We need the removable cover over the satellite dish of an unmanned aircraft. Radio must pass through it in every upward direction.

Datum: y aft from the nose tip, z up from the runway.
- The dish swings in a sphere of 400 mm radius, centred at y 2,200, z 1,627.
- The lower edge lies at z 1,220 from y 1,800 to 2,950, then climbs forward at 15° until it crosses the top of the nose.
- Pod half-width / crown height: y 330, 205 / 1,480; y 660, 345 / 1,660; y 1,060, 470 / 1,850; y 1,500, 538 / 2,000; y 2,950, 550 / 1,965. Sections are near-ellipses.
- Supports lie about 5 mm under these lines: a 25 mm land along the climbing edge, a strap at the rear arch, and a sill along each side up to z 1,240.

Air suction totals about 2 kN. It stands in sun and rain, and comes off for service. Twelve a year.

A metal cover would blind the dish, so this is a plastic shell. ASA stands sunlight, and one vacuum-forming tool makes the whole piece. The sheet thins as it stretches: at the highest section 1.1 m of sheet becomes about 2.3 m of shell. A finished wall of 6.3 mm therefore needs a sheet of at least 6.3 × 2.3 / 1.1 = 13 mm, and the first shell must be gauged along its lower edges, where it thins most.

The crown rises to 2,080 at y 2,200, which leaves about 40 mm round the dish's sphere. The sides lean inward as they rise, so the shell draws off its tool.

The inner face stays 4.7 mm under the pod's lines to rest on the land, strap and sills. The wall is 6.3 mm, so the extra 1.6 mm stands outside the pod's lines. Nothing supports the shell between its edges, and bending stiffness grows with the cube of thickness: 6.3 mm is 2.4 times as stiff as 4.7.

Twenty-four holes take M4 screws: six along the climbing seam, six round the arch and six on each sill. Each carries about 2,000 / 24 = 83 N. The holes must let the plastic expand against the metal. ASA grows about 0.07 mm more than aluminium per metre and kelvin. The screws on each aluminium sill span 0.95 m, so 40 K of warming asks for 0.95 × 0.07 × 40 = 2.7 mm. Plain 5 mm holes would allow 1 mm, and the shell would bow or crack at its screws in the sun. The sill holes are therefore slots 5 mm high and 10 mm long: they allow 6 mm along the sill, and their height still holds the shell down. Round the arch the screws span 1.7 m of aluminium strap, which asks for 1.7 × 0.07 × 40 = 4.8 mm, so the holes there are 10 mm round and allow 6 mm. The land along the seam is ASA and grows with the shell, but the shell shifts on it as it outgrows the sills, so the seam's holes are 10 mm too. Washers of 20 mm under all the screw heads bridge the holes and keep them covered as the shell moves.

The part in FreeCAD (millimetres):

```python
"""Hump cover."""

import math

import FreeCAD as App
import Part
from FreeCAD import Vector

TRIM = 0.09  # taken off the shell's ends and lower edge
SEAM = 1.5  # gap round a cover
STRAP_LAP = 50
WATERLINE = 1220
POD_HALF = 550
COWL_HALF = 380
COVER_END = 2950
SHELL_JOINT = 4780
FIREWALL_Y = 7600
COVER_KNEE, COVER_RAKE = 1800, 15  # the cover's edge leaves the waterline here and climbs forward
LEAN = 0.035  # the skin leans away from the lines at which the shells part
POD = (
    (0, 45, 1175, WATERLINE, 1265, 2.05, 2.15),
    (150, 122, 1112, WATERLINE, 1372, 2.05, 2.15),
    (330, 205, 1055, WATERLINE, 1480, 2.05, 2.2),
    (660, 345, 975, WATERLINE, 1660, 2.1, 2.4),
    (1060, 470, 905, WATERLINE, 1850, 2.15, 2.65),
    (1500, 538, 862, WATERLINE, 2000, 2.2, 2.9),
    (COVER_KNEE, POD_HALF, 852, WATERLINE, 2055, 2.2, 3),
    (2200, POD_HALF, 850, WATERLINE, 2080, 2.2, 3),
    (COVER_END, POD_HALF, 850, WATERLINE, 1965, 2.25, 3),
    (3800, POD_HALF, 850, WATERLINE, 1815, 2.5, 3),
    (SHELL_JOINT, POD_HALF, 850, WATERLINE, 1800, 2.5, 3),
    (5700, 520, 860, 1280, 1815, 2.5, 3.2),
    (6500, 450, 1010, 1440, 1845, 2.6, 3.1),
    (FIREWALL_Y, COWL_HALF, 1270, 1590, 1890, 3.4, 3),
)
POD_WALL = 4.7
COVER_PROUD = 1.6
SILL_SCREWS = range(1880, 2900, 190)
SCREW_INSET, COVER_SCREWS = 13, (14, 40, 72, 108, 140, 166)  # degrees round the seams
X = Vector(1, 0, 0)
Z = Vector(0, 0, 1)


def row_at(rows, y):
    """The row at y, on curves that pass through the given rows and never overshoot them."""
    rates = [[(v - u) / (b[0] - a[0]) for u, v in zip(a, b)] for a, b in zip(rows, rows[1:])]
    slopes = [rates[0], *([2 * p * q / (p + q) if p * q > 0 else 0 for p, q in zip(a, b)] for a, b in zip(rates, rates[1:])), rates[-1]]
    k = min(max(sum(r[0] <= y for r in rows) - 1, 0), len(rows) - 2)
    h = rows[k + 1][0] - rows[k][0]
    t = (y - rows[k][0]) / h
    return [(1 + 2 * t) * (1 - t) ** 2 * a + t * (1 - t) ** 2 * h * p + t * t * (3 - 2 * t) * b + t * t * (t - 1) * h * q
            for a, b, p, q in zip(rows[k], rows[k + 1], slopes[k], slopes[k + 1])]


def hull_spot(rows, y, angle):
    """A point of the outer skin. angle: 0 on the port side, 90 at the crown."""
    _, half, keel, mid, crown, above, below = row_at(rows, y)
    c, s = math.cos(math.radians(angle)), math.sin(math.radians(angle))
    high, n, waist, vee = (crown - mid, above, LEAN, 0) if s > 0 else (mid - keel, below, LEAN / 2, LEAN)
    r = (abs(c) ** n + abs(s) ** n) ** (-1 / n)
    return Vector(half * r * c * (1 - waist * r * abs(s)), y, mid + high * r * s * (1 - vee * r * abs(c)))


def hull_normal(rows, y, angle):
    along = hull_spot(rows, y + 1, angle) - hull_spot(rows, y - 1, angle)
    around = hull_spot(rows, y, angle + 0.01) - hull_spot(rows, y, angle - 0.01)
    normal = along.cross(around)
    normal.normalize()
    return normal


def hull_point(rows, y, angle, depth=0):
    """The point of the section at y that lies depth under the outer skin."""
    n = hull_normal(rows, y, angle)
    return hull_spot(rows, y, angle) - Vector(n.x, 0, n.z) * (depth / (n.x ** 2 + n.z ** 2))


def spline(points, first, last):
    """A cubic through five points at the parameters 0 to 4, with the given end derivatives."""
    p1 = points[0] + first * (1 / 3)
    p5 = points[4] - last * (1 / 3)
    a = points[1] * 12 - p1 * 3
    c = points[3] * 12 - p5 * 3
    p3 = (points[2] * 42 - a - c) * (1 / 24)
    p2 = (a - p3 * 2) * (1 / 7)
    p4 = (c - p3 * 2) * (1 / 7)
    curve = Part.BSplineCurve()
    curve.buildFromPolesMultsKnots([points[0], p1, p2, p3, p4, p5, points[4]], [4, 1, 1, 1, 4], [0, 1, 2, 3, 4], False, 3)
    return curve.toShape()


def hull_curve(rows, y, depth):
    """Half a section, from 0 through 180 degrees, as six tangent splines."""
    def way(angle):
        return (hull_point(rows, y, angle + 0.05, depth) - hull_point(rows, y, angle, depth)) * 150
    return [spline([hull_point(rows, y, a + 7.5 * k, depth) for k in range(5)], way(a + 0.02), way(a + 29.93))
            for a in range(0, 180, 30)]


def band(outer, inner):
    """The section of a wall between two runs of edges."""
    def line(a, b):
        return Part.LineSegment(a, b).toShape()
    return Part.Wire([
        *outer,
        line(outer[-1].valueAt(outer[-1].LastParameter), inner[-1].valueAt(inner[-1].LastParameter)),
        *inner[::-1],
        line(inner[0].valueAt(inner[0].FirstParameter), outer[0].valueAt(outer[0].FirstParameter)),
    ])


def spaced(first, last, count):
    return [first + (last - first) * k / (count - 1) for k in range(count)]


def hull_loft(rows, y0, y1, section):
    """One solid, lofted from row to row through four sections each."""
    stops = [y0, *(r[0] for r in rows if y0 + 50 < r[0] < y1 - 50), y1]
    bays = [Part.makeLoft([section(y) for y in spaced(a, b, 4)], False, False, False, 8) for a, b in zip(stops, stops[1:])]
    sides = [f for bay in bays for f in bay.Faces]
    skin = Part.makeCompound([Part.Face(section(y0)), *sides, Part.Face(section(y1))])
    skin.sewShape()
    return Part.Solid(skin.Shells[0])


def keep_above(shape, place):
    """The part of the shape on the +z side of place."""
    size = 8000
    box = Part.makeBox(size, size, size, Vector(-size / 2, -size / 2, 0))
    return shape.common(box.transformed(place.toMatrix()))


def hull_shell(rows, y0, y1, wall, proud=0):
    shell = hull_loft(rows, y0 + TRIM, y1 - TRIM, lambda y: band(hull_curve(rows, y, -proud), hull_curve(rows, y, wall)))
    return keep_above(shell, App.Placement(Vector(0, 0, WATERLINE + TRIM), App.Rotation()))


def crossing(f, low, high):
    """Where f changes its sign between low and high."""
    for _ in range(30):
        mid = (low + high) / 2
        low, high = (mid, high) if (f(mid) > 0) == (f(low) > 0) else (low, mid)
    return low


COVER_PLANE = App.Placement(Vector(0, COVER_KNEE, WATERLINE), App.Rotation(X, -COVER_RAKE))


def on_hull(rows, y, angle):
    return App.Placement(hull_spot(rows, y, angle), App.Rotation(Z, hull_normal(rows, y, angle)))


def on_seam(angle):
    """On the skin at the raked seam of the hump cover, with y toward the cover."""
    to_local = COVER_PLANE.inverse()
    y = crossing(lambda y: to_local.multVec(hull_spot(POD, y, angle)).z, 0, COVER_KNEE)
    normal = hull_normal(POD, y, angle)
    x_dir = COVER_PLANE.Rotation.multVec(Z).cross(normal)
    x_dir.normalize()
    return App.Placement(hull_spot(POD, y, angle), App.Rotation(x_dir, normal.cross(x_dir), normal, "ZXY"))


def seam_screws():
    return [on_seam(a) * App.Placement(Vector(0, SCREW_INSET, COVER_PROUD), App.Rotation()) for a in COVER_SCREWS]


def arch_screws():
    return [on_hull(POD, COVER_END - STRAP_LAP / 2, a) * App.Placement(Vector(0, 0, COVER_PROUD), App.Rotation())
            for a in COVER_SCREWS]


def drills(d, places, depth=9):
    """Cutters for holes through a skin, along the z of each place."""
    return [Part.makeCylinder(d / 2, 2 * depth, place.multVec(Vector(0, 0, -depth)), place.Rotation.multVec(Z))
            for place in places]


def sill_slot(y, z, length, width):
    """Cutter for a slot through both sides, long in y."""
    r = width / 2
    c = length / 2 - r

    def at(dy, dz):
        return Vector(-600, y + dy, z + dz)
    outline = [
        Part.LineSegment(at(-c, -r), at(c, -r)),
        Part.Arc(at(c, -r), at(c + r, 0), at(c, r)),
        Part.LineSegment(at(c, r), at(-c, r)),
        Part.Arc(at(-c, r), at(-c - r, 0), at(-c, -r)),
    ]
    return Part.Face(Part.Wire([e.toShape() for e in outline])).extrude(X * 1200)


# The plastic outgrows the metal under it, so the M4 screws have room to slide, under 20 mm washers
sill_slots = [sill_slot(y, WATERLINE + 11, 10, 5) for y in SILL_SCREWS]

cover = hull_shell(POD, 0, COVER_END - SEAM, POD_WALL, COVER_PROUD)
cover = keep_above(cover, COVER_PLANE)
cover = cover.cut(drills(10, seam_screws() + arch_screws()))
cover = cover.cut(sill_slots)  # through both sides

result = cover
Part.show(result)
```
